A glass condenser has three level ports, two for coolant and one for vacuum. Each needs a hose connection that becomes part of the condenser.
- Port end: glass tube, 14 mm outside and 10 mm inside, cut square.
- Hose: flexible, 8 mm bore, pushed on by hand; it should hang down without kinking.
- Free bore at least 5 mm throughout.
- Coolant at 1 bar inside, or full vacuum.
- Solvent vapour, washing, autoclave at 121 °C.
- 900 a year.

To become one with the port it has to be the same borosilicate glass, drawn and bent in the flame, fused on and annealed with the condenser.

The root is 14 mm outside and 10 mm inside with a straight cuff of 2 mm, so both edges meet wall to wall and melt together evenly. From there the tube narrows steadily round the bend to 9 mm outside and 6 mm inside. The thick end is where a tug on the hose bends it most.

It turns 65 degrees on a 12 mm radius. The hose then leaves mostly downward, so its own weight doesn't fold it over the end. The straight spout is 24 mm long with three crests of 10 mm, which stretch the 8 mm hose by a quarter, and a slightly smaller tip to start it on. Cut square, that tip would be 8.4 mm across, 0.4 mm too wide to enter the hose, and its rim would be a sharp edge of glass close to the hand that pushes. So the rim is melted round in the flame, with a radius of 0.5 mm on the outer edge, which brings the end to 7.5 mm and lets the hose start.

The part in build123d (millimetres):

```python
"""Hose elbow. z runs out along the level port, whose cut end meets the cuff at z = -2; +x is down."""

from math import hypot, radians, sin, tan
from build123d import *

SPOUT_R = 12
SPOUT_L = 24
ELBOW = (9, 65)
ELBOW_ROOT = (7, 5)
CUFF = 2


def arcs(points):
    """The profile with each rounded corner worked out as an arc."""
    out = []
    for i, p in enumerate(points):
        if len(p) != 3:
            out.append(p)
            continue
        corner = Vector(p[:2])
        a, b = [(Vector(q[:2]) - corner).normalized() for q in (points[i - 1], points[(i + 1) % len(points)])]
        half = radians(a.get_angle(b)) / 2
        start, end = corner + a * p[2] / tan(half), corner + b * p[2] / tan(half)
        mid = corner + (a + b).normalized() * p[2] * (1 / sin(half) - 1)
        out += [(start.X, start.Y), (end.X, end.Y, mid.X, mid.Y)]
    return out


def path(points, close=False):
    points = arcs(points)
    pairs = zip(points, points[1:] + [points[0][:2]] * close)
    return Wire([Edge.make_three_point_arc(a[:2], b[2:], b[:2]) if len(b) == 4 else Edge.make_line(a[:2], b) for a, b in pairs if hypot(a[0] - b[0], a[1] - b[1]) > 1e-6])


def outline(points):
    face = Face(path(points, close=True))
    return face if face.normal_at().Z > 0 else -face


def turned(section):
    with BuildPart() as body:
        with BuildSketch(Plane.XZ):
            add(section if isinstance(section, Face) else outline(section))
        revolve(axis=Axis.Z)
    return body.part


def solid(points):
    """A profile turned about z and filled to the axis."""
    return turned([(0, points[0][1]), *points, (0, points[-1][1])])


def bored(points, d):
    return turned([(d / 2, points[0][1]), *points, (d / 2, points[-1][1])])


def ring(bore, d, z0, z1):
    return bored([(d / 2, z0), (d / 2, z1)], bore)


def pipe(d, z0, z1, wall=1.5):
    return [(d / 2, z0), (d / 2, z1)], [(d / 2 - wall, z0 - 0.1), (d / 2 - wall, z1 + 0.1)]


def barb(d):
    """Hose barb with three crests of d + 1: 10 mm for hose of 8 mm bore."""
    crests = [p for z in (SPOUT_L - 16, SPOUT_L - 11, SPOUT_L - 6) for p in ((d / 2, z), (d / 2 + 0.5, z + 1))]
    return [(d / 2, 0), *crests, (d / 2 - 0.3, SPOUT_L, 0.5)], pipe(d, 0, SPOUT_L)[1]  # the rim is melted round, to enter the hose


def blown(*tubes):
    """Glass of several (place, profiles) that open into each other."""
    with BuildPart() as glass:
        for place, (outer, _) in tubes:
            add(place * solid(outer))
        for place, (_, inner) in tubes:
            add(place * solid(inner), mode=Mode.SUBTRACT)
    return glass.part


def horn(part):
    """Place, outer and inner radius of the hose elbow at a part of its bend."""
    d, angle = ELBOW
    return Pos(SPOUT_R, 0) * Rot(0, angle * part, 0) * Pos(-SPOUT_R, 0), *[root + (tip - root) * part for root, tip in zip(ELBOW_ROOT, (d / 2, d / 2 - 1.5))]


places, outers, inners = zip(*[horn(k / 4) for k in range(5)])
with BuildPart() as elbow:
    for radii, mode in ((outers, Mode.ADD), (inners, Mode.SUBTRACT)):
        for place, r in zip(places, radii):
            with BuildSketch(Plane(place)):
                Circle(r)
        loft(mode=mode)
    add([ring(2 * inners[0], 2 * outers[0], -CUFF, 0), blown((places[-1], barb(ELBOW[0])))])

result = elbow.part
```
